We need the part that cools the cylinder of a small air-cooled engine and clamps its combustion chamber shut. Heights are from the cylinder's deck.

Below it sits an aluminium button with a 25.5 mm flange, whose top is at 5 mm, and an 11.8 mm boss up to 8.5 mm. The glow plug stands on the boss with an 8 mm hexagon and reaches 18.5 mm. A socket wrench and a clip-on igniter must get to it from above.

The deck has four M3 threads, 7 mm deep, at the corners of a 21.2 mm square. Gas lifts the button with 1,390 N.

A 3 mm screwdriver for the carburettor passes beside the head, its middle 32 mm from the cylinder's axis. The truck's body allows 65 mm of height. The truck's movement supplies the air. Make 20,000 a year.

Cooling wants area and a good conductor, so the head is turned from 6061-T6 and anodised black. Ten fins, 1.3 mm thick, stand on a 32 mm core: 10 × 2 × π/4 × (59.5² − 32²) gives about 395 cm². The 59.5 mm diameter leaves the screwdriver 0.7 mm. Gaps of 3.2 to 4.2 mm let a grooving blade in 13.8 mm deep. The top is at 51.2 mm.

A 25.6 mm recess centres the head on the button. Its underside stays 3.4 mm above the deck, so the whole clamp force goes through the button.

The M3 × 16 screws seat on the second fin, at 9.8 mm, and enter the deck by 6.2 mm. Each takes 347 N from the gas. Below that fin the core is 38 mm wide, to back the screw heads fully. Wells of 6.5 mm reach the screws, and a 20 mm well the plug.

The model, in FreeCAD:

```python
"""Cooling head.

Heights are from the crankshaft's axis, with z up the cylinder; the cylinder's deck is at z = 46.
"""

import FreeCAD as App
import Part
from FreeCAD import Vector

HEAD_SCREWS = [(x, y) for x in (10.6, -10.6) for y in (10.6, -10.6)]
FLANGE_D = 25.5
HEAD_D, HEAD_FIN_T, HEAD_CORE_D, HEAD_FOOT_D = 59.5, 1.3, 32, 38
HEAD_FINS = [49.4, *(54.5 + 4.5 * i for i in range(3)), *(68.4 + 5.5 * i for i in range(6))]  # undersides; the upper fins stand wider apart
HEAD_TOP, HEAD_SEAT, SCREW_WELL_D = HEAD_FINS[-1] + HEAD_FIN_T, HEAD_FINS[1] + HEAD_FIN_T, 6.5
WELL_D = 20
WELL_FLOOR = 54
BUTTON_TOP = 51
BOSS_D = 12


def cylinder(d, start, end, x=0, y=0):
    return Part.makeCylinder(d / 2, end - start, Vector(x, y, start))


def groove(root, start, end, outer=70):
    return cylinder(outer, start, end).cut(cylinder(root, start, end))


HEAD_GROOVES = [(HEAD_CORE_D if i else HEAD_FOOT_D, z + HEAD_FIN_T, above) for i, (z, above) in enumerate(zip(HEAD_FINS, HEAD_FINS[1:]))]
HEAD_RECESS_D = FLANGE_D + 0.1

part = cylinder(HEAD_D, HEAD_FINS[0], HEAD_TOP)
part = part.makeFillet(0.5, [e for e in part.Edges if e.CenterOfMass.z > HEAD_TOP - 0.1])
for g in HEAD_GROOVES:
    part = part.cut(groove(*g))

part = part.cut(cylinder(BOSS_D, HEAD_FINS[0], HEAD_TOP))
part = part.cut(cylinder(WELL_D, WELL_FLOOR, HEAD_TOP))
part = part.cut(cylinder(HEAD_RECESS_D, HEAD_FINS[0], BUTTON_TOP))
for x, y in HEAD_SCREWS:
    part = part.cut(cylinder(3.4, HEAD_FINS[0], HEAD_TOP, x, y))
    part = part.cut(cylinder(SCREW_WELL_D, HEAD_SEAT, HEAD_TOP, x, y))

result = part.removeSplitter()
Part.show(result)
```
